The rear bogie of each track must slide along the beams while it hangs on four M10 bolts. I need what goes round each bolt, 1,600 a year.

Heights are from the top of a steel washer on the bearing block. The beam's flange lies from 1.2 to 5.2 mm above it, resting on a plastic pad that carries the vehicle. The bolt passes through a slot in the flange, 14.6 mm wide, that allows 45 mm of travel. The beam's inside bend begins 15 mm from the bolt's axis.

The bolt has to be tight, yet the flange must stay free to slide. Skid steering pushes the bogie sideways with 1.9 kN, shared by at least two bolts. When the vehicle is lifted, the bogie hangs from these points. Mud, no regular greasing.

The bolt must clamp on something other than the flange, so this is a collared bush that stands on the washer and takes the clamping itself.

Its neck is 5.9 mm high, and the flange's top is at 5.2, so 0.7 mm of play is left under the collar. With only 0.3 mm the collar could pinch the flange by 0.2 mm: an M10 washer may be 0.2 mm thin, hot-rolled 4 mm sheet 0.2 mm thick, and paint takes about 0.1 mm. The bolt's head reaches 9.1 mm above the flange. At the rear end of the travel it passes under a notch in the beam's lug, 9.5 mm high, and a thick washer and a high head can use up the 0.4 mm between them, so I ask the lug's designer for a notch of 9.9 mm. The neck is 14 mm across and runs in the slot with 0.6 mm of play. The collar, 22 × 2 mm, overlaps the slot by 3.7 mm on each side and carries the bogie when it hangs.

Phosphor bronze slides on steel without seizing when the grease has gone. Sideways, the round neck meets the slot's straight side only along a 4 mm line: 950 N gives about 930 MPa at the peak, and the bronze yields. It will wear a flat there; once that is 2 mm wide it is 0.07 mm deep, and the pressure is down to about 120 MPa. So the play in the slot grows with use. The neck limits the bolt: it has only 72 mm² round the 10.2 mm bore, so I would tighten to about 12 kN, 166 MPa, and not to the full M10 preload. The radius under an M10 head can reach 11.2 mm across, and a sharp edge at the bore would hold the head off the collar, so the bore has a 0.6 mm chamfer at the top, 11.4 mm across. The head then bears on about 65 mm², at 184 MPa, where the collar round it backs the bronze. It is turned from bar in one set-up.

The part in FreeCAD (millimetres):

```python
"""Slide bush. The bolt clamps it on the pillow block, and leaves the beam's flange free between its collar and the pad."""

import FreeCAD as App
import Part
from FreeCAD import Vector

BEAM_T = 4
PILLOW_H = 36.5
LOW_PILLOW_H = 33.3  # UCLP205; a slide pad makes up its height
SLIDE_PAD_T = round(PILLOW_H - LOW_PILLOW_H, 1)
PILLOW_WASHER_T = 2
BUSH_D, BUSH_BORE, BUSH_FLANGE, BUSH_FLANGE_T = 14, 10.2, 22, 2  # in the beams' slots
COLLAR_PLAY = 0.7  # over the flange; washer, sheet and paint can take 0.5 of it
BUSH_CHAMFER = 0.6  # clears the radius under the bolt's head
BUSH_NECK = SLIDE_PAD_T - PILLOW_WASHER_T + BEAM_T + COLLAR_PLAY


def turned(points):
    """Revolves a half section, given as (diameter, z), about Z."""
    corners = [Vector(d / 2, 0, z) for d, z in points]
    section = Part.Face(Part.makePolygon(corners + corners[:1]))
    return section.revolve(Vector(0, 0, 0), Vector(0, 0, 1), 360)


piece = turned([(BUSH_BORE, 0), (BUSH_D, 0), (BUSH_D, BUSH_NECK), (BUSH_FLANGE, BUSH_NECK), (BUSH_FLANGE, BUSH_NECK + BUSH_FLANGE_T),
                (BUSH_BORE + 2 * BUSH_CHAMFER, BUSH_NECK + BUSH_FLANGE_T), (BUSH_BORE, BUSH_NECK + BUSH_FLANGE_T - BUSH_CHAMFER)])

result = piece
Part.show(result)
```
